- Job: join two AA cells in series at one end of a toy's cell bay.
- Datum: the corner of end wall (z = 0) and floor (y = 0), with x = 0 midway between the cells. The corner is rounded by 0.8 mm.
- Cell axes: x = ±7.25, y = 7.2. Cell ends: z = 1.75 at usual length; cells vary from 49.5 to 50.5 mm. One end is flat, the other a nub 5.1 mm across.
- Cells are pushed in toward the floor.
- A plastic peg of 1.85 mm stands on the floor at x = 0, z = 5. Once the contact is in, the peg's end is melted into a head 3.2 mm across and 0.6 mm high.
- Ribs on the wall at x = ±8.5 stand 1.05 mm high.
- Room: x within ±12, y up to 10.9, where the wall at one end of the bay opens for a tab of the battery door.
- Current: 1 A at most. It must press on the shortest cell too.
- 200,000 a year.

One strip has to be conductor, spring and mount. I stamp it from 0.2 mm stainless spring strip and plate it with nickel for a steady contact.

A plate 4 mm wide lies on the wall and turns into a foot 8 mm long on the floor. The foot's 2 mm hole drops over the peg, whose melted head then holds it down. The bend has an outer radius of 1.4 mm and so clears the rounded corner.

A leaf leans out to each cell. Its tip is at x = 9.2, only 1.95 mm from the cell's axis, so it meets the nub as well as a flat end. From x = 4.5 the leaf tapers from 5 to 1.8 mm, so that a cell slides in over it.

The leaves are shown pressed, at 12.7 degrees; the tool bends them further. At about 3.5 N the root sees 3.5 x 6.9/(5 x 0.2²/6) = 725 MPa, which calls for hard-rolled strip. The ribs stop a leaf from being flattened.

The part in FreeCAD (millimetres):

```python
"""Bridge contact."""

import math
import FreeCAD as App
import Part
from FreeCAD import Vector

PIN = 2.0
CELL_LONG = 50.3
CELL_Y = 14.3
BAY_LOW = 56
BAY_HIGH = 109.8
BAY_FLOOR = 7.1
STRIP, CONTACT_BEND, WING_WIDE, WING_NOSE = 0.2, 1.2, 5, 1.8  # cell contacts
WING_ROOT, WING_KNEE, WING_TIP = 2.3, 4.5, 9.2  # a leaf tapers from its knee, so that a cell slides in over it
WING_Y, WING_RISE = CELL_Y - BAY_FLOOR, (BAY_HIGH - BAY_LOW - CELL_LONG) / 2
WING_ANGLE = math.degrees(math.atan((WING_RISE - STRIP) / (WING_TIP - WING_ROOT)))
CONTACT_HALF = 2.0
FOOT_LONG = 8
FOOT_PEG = 5
X, Y, Z = Vector(1, 0, 0), Vector(0, 1, 0), Vector(0, 0, 1)


def sin(degrees):
    return math.sin(math.radians(degrees))


def cos(degrees):
    return math.cos(math.radians(degrees))


def bent_strip(start, bend, way, angle, length):
    """The profile of a strip that lies flat from start to bend, then turns up by angle and runs on for length."""
    sides, ends = [], []
    centre = bend + Z * outer
    for r in (CONTACT_BEND, outer):
        a, middle, b = [centre + way * (r * sin(t)) - Z * (r * cos(t)) for t in (0, angle / 2, angle)]
        first = start + Z * (outer - r)
        last = b + (way * cos(angle) + Z * sin(angle)) * length
        sides.append([Part.LineSegment(first, a).toShape(), Part.Arc(a, middle, b).toShape(), Part.LineSegment(b, last).toShape()])
        ends.append((first, last))
    root, tip = [Part.LineSegment(p, q).toShape() for p, q in zip(*ends)]
    return Part.Face(Part.Wire(sides[0] + [tip] + sides[1][::-1] + [root]))


wings = (1, -1)

long, outer = (WING_TIP - WING_ROOT) / cos(WING_ANGLE), CONTACT_BEND + STRIP

foot = bent_strip(
    Vector(-CONTACT_HALF, WING_Y + WING_WIDE / 2, 0), Vector(-CONTACT_HALF, outer, 0), Y * -1, 90, FOOT_LONG - outer
).extrude(X * (2 * CONTACT_HALF))
foot = foot.cut(Part.makeCylinder(PIN / 2, 2, Vector(0, -1, FOOT_PEG), Y))

reach = (CONTACT_BEND + STRIP / 2) * math.tan(math.radians(WING_ANGLE / 2))
low = WING_Y - WING_WIDE / 2
leaves = [
    bent_strip(
        Vector(0, low, 0), Vector(s * (WING_ROOT - reach), low, 0), X * s, WING_ANGLE, long - reach
    ).extrude(Y * WING_WIDE)
    for s in wings
]
piece = foot.multiFuse(leaves).removeSplitter()

taper = ((WING_KNEE, WING_WIDE / 2), (WING_TIP, WING_NOSE / 2), (WING_TIP + 1, WING_NOSE / 2), (WING_TIP + 1, WING_WIDE), (WING_KNEE, WING_WIDE))
for s in wings:
    for t in (1, -1):
        points = [Vector(s * x, WING_Y + t * y, -1) for x, y in taper]
        piece = piece.cut(Part.Face(Part.makePolygon(points + points[:1])).extrude(Z * 4))

result = piece.removeSplitter()
Part.show(result)
```
